One block on top of a vacuum chamber is to bring together two process gases, vent air and a pressure tapping. It sits on a round boss of 38 mm with a 5 mm port in its centre, sealed by an O-ring in the boss, whose groove reaches 15.6 mm across, and held by M4 threads 13.5 mm to the left and right. Three screw-in solenoid valves stand on top: thread M14 x 1, 6 mm long, coils 22 mm wide along the chamber, and an 8 mm plunger whose soft tip shuts 11 mm below the block's top face and lifts 1.5 mm. Two check valves and a vent filter, all G1/8, face right; a G1/8 fitting for the pressure switch faces rearward. Oxygen or argon arrives at up to 0.7 bar, with vacuum below. The block may be 40 mm high. 200 a year.

Crossing bores and flat faces suit milling, and bare 6061 aluminium can be cleaned for oxygen and vacuum. The block is 44 x 100 mm and 30 high.

A single 8.8 mm drilling from the rear end, 86 mm long, is both the common gallery and the core hole of the G1/8 tapping, so no cross hole has to be plugged. A 4 mm hole leads from it down to the boss.

The valves stand at −22, 22 and 48 mm from the boss. The first two leave 22 mm between their coils, where a key reaches both mounting screws. The last two coils clear each other by 4 mm.

Gas enters from the side above each seat and leaves through a 2.5 mm bore, so supply pressure helps to shut the valve. Each plunger closes on a raised rim 4.5 mm wide and 0.5 high, which concentrates the closing force.

CAD program (build123d, mm):

```python
"""Gas manifold. The origin is the middle of its seat on the gas boss."""

from build123d import *

DOWN = (Align.CENTER, Align.CENTER, Align.MAX)
RIGHT = (1, 0, 0)
REAR = (0, 1, 0)
ABOVE = (0, 0, 1)


def either_side(half, at=(0, 0)):
    return [(at[0] - half, at[1]), (at[0] + half, at[1])]


CLEAR = {3: 3.4, 4: 4.5, 5: 5.5, 6: 6.6, 8: 8.5}  # clearance holes
G18 = 9.73
G18_CORE = 8.8
BOSS_SCREW = 13.5
MANIFOLD_W, MANIFOLD_H, MANIFOLD_ENDS = 44, 30, (-38, 62)  # ends from the gas boss
GALLERY_Z, SEATS_Y = 10, (-22, 22, 48)  # gas 1, gas 2, vent
SEAT_Z = 19
SEAT_BORE = 2.5
SOLENOID_M = 14
INLET_Z = 21
INLET_BORE = 3
OUTLET_BORE = 4
PORT_DEEP = 10
PORT_THREAD = 8
SEAT_PITCH, SEAT_THREAD, SEAT_CROWN, SEAT_CROWN_H = 1, 8, 4.5, 0.5  # each plunger shuts on a raised rim
GALLERY_L = MANIFOLD_ENDS[1] - SEATS_Y[0] + 2


def on(at, way, x_way=None):
    """A place whose z points along way; on upright faces its y points up."""
    way = Vector(way)
    return Plane(at, x_dir=x_way or (Vector(ABOVE).cross(way) if abs(way.Z) < 1 else RIGHT), z_dir=way).location


def round_bar(d, z0, z1, at=((0, 0),), mode=Mode.ADD):
    with Locations(*[(x, y, (z0 + z1) / 2) for x, y in at]):
        Cylinder(d / 2, abs(z1 - z0), mode=mode)


def bore(d, z0, z1, at=((0, 0),)):
    round_bar(d, z0, z1, at, Mode.SUBTRACT)


def block(w, h, z0, z1, at=((0, 0),), mode=Mode.ADD):
    with Locations(*[(x, y, (z0 + z1) / 2) for x, y in at]):
        Box(w, h, abs(z1 - z0), mode=mode)


def drill(places, d, depth):
    """Holes that go down each place's z."""
    with Locations(*places):
        Cylinder(d / 2, depth, align=DOWN, mode=Mode.SUBTRACT)


front, rear = MANIFOLD_ENDS
inlets = [on((MANIFOLD_W / 2, y, INLET_Z), RIGHT) for y in SEATS_Y]
tapping = on((0, rear, GALLERY_Z), REAR)
seats = [(0, y) for y in SEATS_Y]
with BuildPart() as manifold:
    block(MANIFOLD_W, rear - front, 0, MANIFOLD_H, [(0, (front + rear) / 2)])
    drill([tapping], G18_CORE, GALLERY_L)
    drill(inlets, G18_CORE, PORT_DEEP)
    drill([tapping, *inlets], G18, PORT_THREAD)
    drill(inlets, INLET_BORE, MANIFOLD_W / 2)
    bore(SOLENOID_M, MANIFOLD_H - SEAT_THREAD, MANIFOLD_H, seats)
    bore(SOLENOID_M - SEAT_PITCH, SEAT_Z - SEAT_CROWN_H, MANIFOLD_H, seats)
    round_bar(SEAT_CROWN, SEAT_Z - SEAT_CROWN_H, SEAT_Z, seats)
    bore(SEAT_BORE, GALLERY_Z, SEAT_Z, seats)
    bore(OUTLET_BORE, 0, GALLERY_Z)
    bore(CLEAR[4], 0, MANIFOLD_H, either_side(BOSS_SCREW))

result = manifold.part
```
